When a cleaning robot backs into its dock, sprung pins press on two contacts at its tail. Each contact must pass 15 A from pin to cable.

- It mounts on an insulating boss 16.2 mm across, with a 5.2 mm through hole. The wall at the hole is 2.5 mm thick. Behind it lies a round recess, 11.4 mm across and 4.1 mm deep.
- The robot's outer skin lies 3.1 mm outside the boss's face. The contact must not stand proud of it.
- The pin lands within 5 mm of the centre.
- Behind the wall, a cable's ring lug has to be clamped. Only that side can be reached with a spanner.
- The face is wiped at every docking and gets wet.
- 4,000 a year.

A round-headed stud does the whole job in one piece: the head takes the pin, and an M5 shank takes the lug between two nuts.

The head is 14 mm across with a flat face of 13 mm, so a pin 5 mm off centre still lands on it. It is 3 mm thick, which leaves it just under the skin.

The shank is 14 mm long. A lug can't lie flat in the recess, because its barrel meets the rim. So a first nut sits in the recess and holds the stud; it stands 0.6 mm out, and a second nut clamps the lug on it. The first needs a thin-walled socket, no more than 11 mm outside. The wall takes 2.5 mm, the two nuts 9.4 mm and the lug about 1 mm, which leaves 1.1 mm spare. Its core of about 13 mm² carries 15 A at 1.2 A/mm², which hardly warms it.

C360 brass conducts well and turns and threads cleanly from bar. Nickel, 5 µm thick, keeps the wet face from tarnishing. The head has no flats, so it must be gripped by its rim, in soft-jawed pliers, while the nuts are tightened. That has to be done with the robot's tail cover off: the cover's 19 mm hole leaves only 2.5 mm round the head.

The part in OpenSCAD (millimetres):

```openscad
// Charging contact.

$fn = 96;

// (radius, z)
contact = [[0, 3], [6.5, 3], [7, 2.5], [7, 0], [2.5, 0], [2.5, -13.5], [2, -14], [0, -14]];

// A body of revolution about z through (radius, z)
module turned(profile) {
    rotate_extrude() polygon(profile);
}

turned(contact);
```
